- Closes the belt drive behind a robot's elbow, and carries the plug for the wrist cables.
- Datum: the housing's flat rear face x = 0, on the forearm's axis; y sideways, z up.
- Face outline (y, z), corners rounded: (-190, 83), (-40, 113), (90, 72), (90, -72), (-40, -102), (-182, -82), (-189, -10). M5 threads at (-176, 72), (-170, -72), (-45, 99), (-45, -90), (68, 60), (68, -60). Gasket: 1 mm squeezed.
- Inside, pulleys on the axis and at y = -134 reach x = 15.5 with their screws. A turning cable tube, 34 mm across, reaches x = 19.5 on the axis.
- Connector on the axis, facing backward: cut-out 35 wide, 66 high; M4 screws at 32 by 83; contacts reach 15 inward.
- Cable clamp ahead of it: flange 40 by 98 by 5, two M5 screws 84 apart, body 38 across and 15 deep behind the flange.
- Dust, splashes, knocks. Yearly need: 300.

An irregular lid with a raised socket would need several welded pieces in sheet. I cast it in A356 aluminium in sand, with 4 mm walls and 2° of draft on them, and machine the rim and the connector's face. The screw bosses have 1.5° of draft, the clamp's bosses 1°.

The lid is 34 mm high, which keeps its roof clear of the pulleys. On the axis a tower rises to 78 mm from the housing. Its depth follows from what stands in line there: the cable tube, the clamp and then the contacts. The clamp's flange stays 5.5 mm from the turning tube, and its body ends 18 mm before the contacts, where the leads spread out. Two bosses inside the tower carry the clamp.

The tower's end is 7 mm thick for the connector's M4 threads. The six cover screws sit in deep wells with 10 mm of metal under their heads, so short M5 x 20 screws serve. Each well's boss is tied to the nearest wall.

The model, in CadQuery:

```python
"""Rear cover. The origin lies on the forearm's axis, 100 ahead of the housing's rear face: the brief's x = 0 is x = 100 here."""

import math
import cadquery as cq

DRAFT = 1.5
STOCK = 3  # machining allowance on the castings; those of A356 are treated to T6 before they are machined
JIG_POINT = 118  # HSS drills in jigs
SIZE_10B, SOCKET_CUT = 66, 35  # length and width of the cut-out for this bulkhead housing
SOCKET_HOLES = (17, 32)  # length beyond the cut-out, width
WING_BACK = 100
WING = [(-190, 83, 20), (-40, 113, 100), (90, 72, 50), (90, -72, 50), (-40, -102, 100), (-182, -82, 20), (-189, -10, 300)]  # y, z
REAR_COVER_X = 135
COVER_WALL = 4
GASKET = 1
TOWER, TOWER_X, TOWER_WALL = (28, 58), 178, 7  # carries the wrist connector: half-width, half-height
WRIST_GLAND_X = 130
WRIST_GLAND_PITCH = 84
REAR_SCREWS = [(-176, 72), (-170, -72), (-45, 99), (-45, -90), (68, 60), (68, -60)]
REAR_SCREW_GRIP = 11


def oblong(u0, u1, v0, v1, r):
    return [(u0, v0, r), (u1, v0, r), (u1, v1, r), (u0, v1, r)]


def inset(points, by):
    """The outline moved inward."""
    way = math.copysign(1, sum(p[0] * q[1] - q[0] * p[1] for p, q in zip(points, points[1:] + points[:1])))
    out = []
    for before, (u, v, r), after in zip(points[-1:] + points[:-1], points, points[1:] + points[:1]):
        a = cq.Vector(u - before[0], v - before[1]).normalized()
        b = cq.Vector(after[0] - u, after[1] - v).normalized()
        scale = way * by / (1 + a.dot(b))
        out.append((u - (a.y + b.y) * scale, v + (a.x + b.x) * scale, r - by))
    return out


def outline(points, x, spot=(0, 0), outward=(1, 0)):
    """A closed wire across the x axis, through corners (u, v, radius)."""
    arcs = []
    for before, (u, v, r), after in zip(points[-1:] + points[:-1], points, points[1:] + points[:1]):
        p = cq.Vector(u, v)
        a = (cq.Vector(*before[:2]) - p).normalized()
        b = (cq.Vector(*after[:2]) - p).normalized()
        half = a.getAngle(b) / 2
        run = r / math.tan(half)
        middle = p + (a + b).normalized() * (r / math.sin(half) - r)
        arcs.append([(q.x, q.y) for q in (p + a * run, middle, p + b * run)])

    plane = cq.Plane(origin=(x, *spot), xDir=(0, *outward), normal=(1, 0, 0))
    sketch = cq.Workplane(plane).moveTo(*arcs[0][0])
    for (_, middle, end), following in zip(arcs, arcs[1:] + arcs[:1]):
        sketch = sketch.threePointArc(middle, end).lineTo(*following[0])
    return sketch.close()


def drafted(points, x0, x1, angle=DRAFT, spot=(0, 0), outward=(1, 0)):
    """Extrudes an outline from x0, narrowing toward x1."""
    slim = inset(points, abs(x1 - x0) * math.tan(math.radians(angle)))
    wires = [outline(points, x0, spot, outward).val(), outline(slim, x1, spot, outward).val()]
    return cq.Workplane(obj=cq.Solid.makeLoft(wires, True))


def lugs(room, width, x0, x1, spots, edge):
    """Leaves drafted screw bosses in a room, each tied into the nearest wall."""
    wall = outline(edge, 0).val().Edges()
    for spot in spots:
        at = cq.Vector(0, *spot)
        nearest = min(wall, key=lambda e: e.distance(cq.Vertex.makeVertex(*at.toTuple())))
        outward = at - nearest.arcCenter()
        boss = oblong(-width / 2 - 1, 30, -width / 2 - 1, width / 2 + 1, width / 2)
        room = room.cut(drafted(boss, x1, x0, spot=spot, outward=(outward.y, outward.z)))
    return room


REAR_RIM = WING_BACK + GASKET
TOWER_PLAN = oblong(-TOWER[0], TOWER[0], -TOWER[1], TOWER[1], 10)
TOWER_WINDOW = oblong(-SOCKET_CUT / 2, SOCKET_CUT / 2, -SIZE_10B / 2, SIZE_10B / 2, 3.5)

skin = drafted(WING, REAR_RIM - STOCK, REAR_COVER_X, 2).faces(">X").edges().fillet(6)
skin = skin.union(drafted(TOWER_PLAN, REAR_COVER_X - 1, TOWER_X + STOCK, 2))

room = drafted(inset(WING, COVER_WALL), REAR_RIM - STOCK, REAR_COVER_X - COVER_WALL, 2).faces(">X").edges().fillet(4)
room = lugs(room, 14, REAR_RIM - STOCK - 1, REAR_COVER_X, REAR_SCREWS, WING)
room = room.union(drafted(inset(TOWER_PLAN, COVER_WALL), REAR_COVER_X - COVER_WALL - 1, TOWER_X - TOWER_WALL, 2))
for way in (1, -1):  # bosses for the gland
    boss = oblong(-6.5, 6.5, way * (WRIST_GLAND_PITCH / 2 - 7.5), way * (TOWER[1] + 5), 5)
    room = room.cut(drafted(boss, TOWER_X, WRIST_GLAND_X, 1))

cover = skin.cut(room)

# Takes the stock off the rim and the tower's face
cover = cover.intersect(cq.Workplane("YZ", origin=(REAR_RIM, 0, 0)).rect(600, 600).extrude(TOWER_X - REAR_RIM))
cover = cover.cut(outline(TOWER_WINDOW, TOWER_X - TOWER_WALL - 1).extrude(TOWER_WALL + 1))

# M5 screws to the housing: counterbores under the heads, and clearance
head_x = WING_BACK + REAR_SCREW_GRIP
seats = cq.Workplane("YZ", origin=(head_x, 0, 0)).pushPoints(REAR_SCREWS).circle(10 / 2).extrude(REAR_COVER_X - head_x)
clearance = cq.Workplane("YZ", origin=(REAR_RIM, 0, 0)).pushPoints(REAR_SCREWS).circle(5.5 / 2).extrude(head_x - REAR_RIM)
cover = cover.cut(seats).cut(clearance)

# M4 threads for the wrist connector, through the tower's wall
socket_threads = (
    cq.Workplane("YZ", origin=(TOWER_X, 0, 0))
    .rarray(SOCKET_HOLES[1], SIZE_10B + SOCKET_HOLES[0], 2, 2)
    .circle(4 / 2)
    .extrude(-TOWER_WALL)
)
cover = cover.cut(socket_threads)

# M5 threads for the gland, drilled in a jig
thread_r, drill_r, thread_depth, drill_depth = 5 / 2, 4.2 / 2, 13, 16
point = drill_r / math.tan(math.radians(JIG_POINT / 2))
gland_thread = (
    cq.Workplane("XY", origin=(WRIST_GLAND_X, 0, 0))
    .polyline([
        (0, 0),
        (0, thread_r),
        (thread_depth, thread_r),
        (thread_depth, drill_r),
        (drill_depth, drill_r),
        (drill_depth + point, 0),
    ])
    .close()
    .revolve(360, (0, 0), (1, 0))
)
for way in (1, -1):
    cover = cover.cut(gland_thread.translate((0, 0, way * WRIST_GLAND_PITCH / 2)))

result = cover
```
